A dancing toy of up to 420 g shuffles about on two shoes, and at moments most of its weight is on one. Design the sole that closes a shoe from below and shows as its white edge.

Origin: under the ankle, on the floor; toe at negative y. The blue upper stands at height 2.6. It is about 39 mm wide at the ankle, ends at y 25.5, and has a bevelled lower rim. In front of y −23 a white toe cap stands on your edge at height 8.5; its outside is 42.4 mm wide at the back and ends at y −46.5. The upper has two 4.6 mm screw posts at x ±12, y 0, ending at height 23, and the cap has one at x 0, y −31, ending at height 16. All take 2.3 × 8 screws from below. Two rubber pads, 22 × 7 × 1.5 with 3 mm corners, go underneath, across the shoe. We need 400,000 a year.

The sole is a shallow white ABS tray, about 75 × 44 mm, with a 1.6 mm floor. Its edge is a welt around the upper with a 0.3 mm gap at the floor; the draft of both parts opens it to about 0.8 mm at height 13, beside the ankle. It reaches height 8.5 at the toe, where the cap stands on it, and sweeps up to height 13 toward the heel.

The screw posts end well above the floor, so three tubes rise to meet them. Each has a 4.9 mm bore that sinks the screw's head, and a tapered mouth that centres the post. Short 8 mm screws then do for all three.

The pads sit in recesses 0.5 mm deep at y −39 and 20. They stand 1 mm below the plastic, so only rubber touches the table, near both ends of the shoe. Every feature lies along one pull, so a two-plate tool with core pins is enough. The gate is at the heel.

CAD program (CadQuery, mm):

```python
"""Sole."""

import math
from itertools import accumulate
import cadquery as cq

WALL = 1.6
PLAY = 0.1
DRAFT = 1
DEEP_DRAFT = 0.6
CLEAR_D = 2.5
BOSS_D = 4.6
WELL_D = 7.5
WELL_BORE = 4.9
SEAT = 1.6
SPIGOT = 1
CORNER_R, ROOT_R = WALL / 2, WALL / 4  # inside corners: between walls, and at the roots of ribs and bosses
UPPER = ((-23, 19.8, 26.4, 0, 2.9), (-16, 19.7, 30.4, 0, 3.6), (-8, 19.5, 33.2, 0, 4.3), (4, 19.3, 34.4, 0, 4.5), (16, 18, 35.8, 0, 4.3), (23, 11.2, 27.5, 0, 3.2))
TOE_CAP = ((-23.1, 21.2, 21.3, 0, 2.45), (-32, 20.4, 19, 0, 2.35), (-41.5, 14.4, 12, 0, 2.2))
HEEL, TOE = (0, 25.5), (0, -46.5)
SOLE_LOW, SOLE_TOP, WELT_TOE, WELT_HEEL, WELT_STEP, WELT_GAP = 1, 2.6, 8.5, 13, (-16, -4), 0.3
SOLE_EDGE_R = 0.8
WELT_EDGE_R = 0.5
CAP_OVERLAP = 1.4
SHOE_SCREWS = ((-12, 0, 23), (12, 0, 23), (0, -31, 16))  # place and height of the joint
PAD, PAD_R, PAD_Y = (22, 7, 1.5), 3, (-39, 20)


def lean(length, angle=DRAFT):
    return abs(length) * math.tan(math.radians(angle))


def peg(at, z0, z1, d, draft=0.0):
    """A round along Z, d across at z0, that widens toward z1 by its draft."""
    length = abs(z1 - z0)
    base, way = cq.Vector(at[0], at[1], z0), cq.Vector(0, 0, 1 if z1 > z0 else -1)
    if draft:
        return cq.Solid.makeCone(d / 2, d / 2 + lean(length, draft), length, base, way)
    return cq.Solid.makeCylinder(d / 2, length, base, way)


def loop(outline, z, grow=0.0):
    """A closed curve at height z through anticlockwise points, moved outward by grow."""
    points = [cq.Vector(x, y, 0) for x, y in outline]
    after, before = points[1:] + points[:1], points[-1:] + points[:-1]
    ways = [((p - a).normalized() + (b - p).normalized()).normalized() for a, p, b in zip(before, points, after)]
    run = [0, *accumulate((b - p).Length for p, b in zip(points, after))]
    moved = [p + cq.Vector(w.y * grow, -w.x * grow, z) for p, w in zip(points, ways)]
    return cq.Wire.assembleEdges([cq.Edge.makeSpline(moved, periodic=True, parameters=run)])


def prism(outline, z0, z1, grow=0.0, draft=0.0):
    """A curved outline at z0, that widens toward z1 by its draft."""
    wires = [loop(outline, z0, grow), loop(outline, z1, grow + lean(z1 - z0, draft))]
    return cq.Workplane(obj=cq.Solid.makeLoft(wires, True))


def mirrored(half):
    """The whole outline from its right half, given from bottom to top."""
    return (*half, *((-x, y) for x, y in half[-2:0:-1]))


def well(at):
    """The tube that sinks a screw's head; its end takes the tip of the boss."""
    return peg(at, at[2] + SPIGOT, SOLE_TOP - 0.5, WELL_D, DEEP_DRAFT)


def well_bores(at, length=62):
    meet = at[2]
    return [peg(at, meet - SEAT, meet - length, WELL_BORE, DEEP_DRAFT), peg(at, meet + 1, meet - SEAT - 1, CLEAR_D),
            peg(at, meet, meet + SPIGOT + 1, BOSS_D + PLAY, 8)]


def sole_outline():
    toe = ((0, TOE[1] + CAP_OVERLAP), *((half - CAP_OVERLAP, y + CAP_OVERLAP * (y < -40) / 2) for y, half, *_ in TOE_CAP[::-1]))
    return mirrored((*toe, *((half, y) for y, half, *_ in UPPER[2:]), HEEL))


outline = sole_outline()
sole = (
    prism(outline, SOLE_LOW, WELT_HEEL + 1, WELT_GAP + WALL + 0.2, -DRAFT)
    .faces("<Z").edges().fillet(SOLE_EDGE_R)
)

# the welt steps up toward the heel
welt = (
    cq.Sketch()
    .polygon([(-60, WELT_TOE), (WELT_STEP[0], WELT_TOE), (WELT_STEP[1], WELT_HEEL), (40, WELT_HEEL), (40, 30), (-60, 30), (-60, WELT_TOE)])
    .vertices(cq.selectors.BoxSelector((WELT_STEP[0] - 1, WELT_TOE - 1, -1), (WELT_STEP[1] + 1, WELT_HEEL + 1, 1)))
    .fillet(15)
)
sole = sole.cut(cq.Workplane("YZ").placeSketch(welt).extrude(30, both=True))
sole = (
    sole.edges()
    .filter(lambda edge: edge.geomType() != "LINE" and edge.positionAt(0.5).z > WELT_TOE - PLAY)
    .fillet(WELT_EDGE_R)
)

hollow = prism(outline, SOLE_TOP, WELT_HEEL + 2, WELT_GAP, DRAFT).faces("<Z").edges().fillet(CORNER_R)
sole = sole.cut(hollow)

for at in SHOE_SCREWS:
    sole = sole.union(cq.Workplane(obj=well(at)))
sole = (
    sole.edges("%CIRCLE")
    .filter(lambda edge: abs(edge.Center().z - SOLE_TOP) < 0.01)
    .fillet(ROOT_R)
)
for at in SHOE_SCREWS:
    for bore in well_bores(at):
        sole = sole.cut(cq.Workplane(obj=bore))

pads = (
    cq.Workplane("XY")
    .pushPoints([(0, y) for y in PAD_Y])
    .rect(PAD[0] + 0.2, PAD[1] + 0.2)
    .extrude(PAD[2])
    .edges("|Z").fillet(PAD_R)
)
result = sole.cut(pads)
```
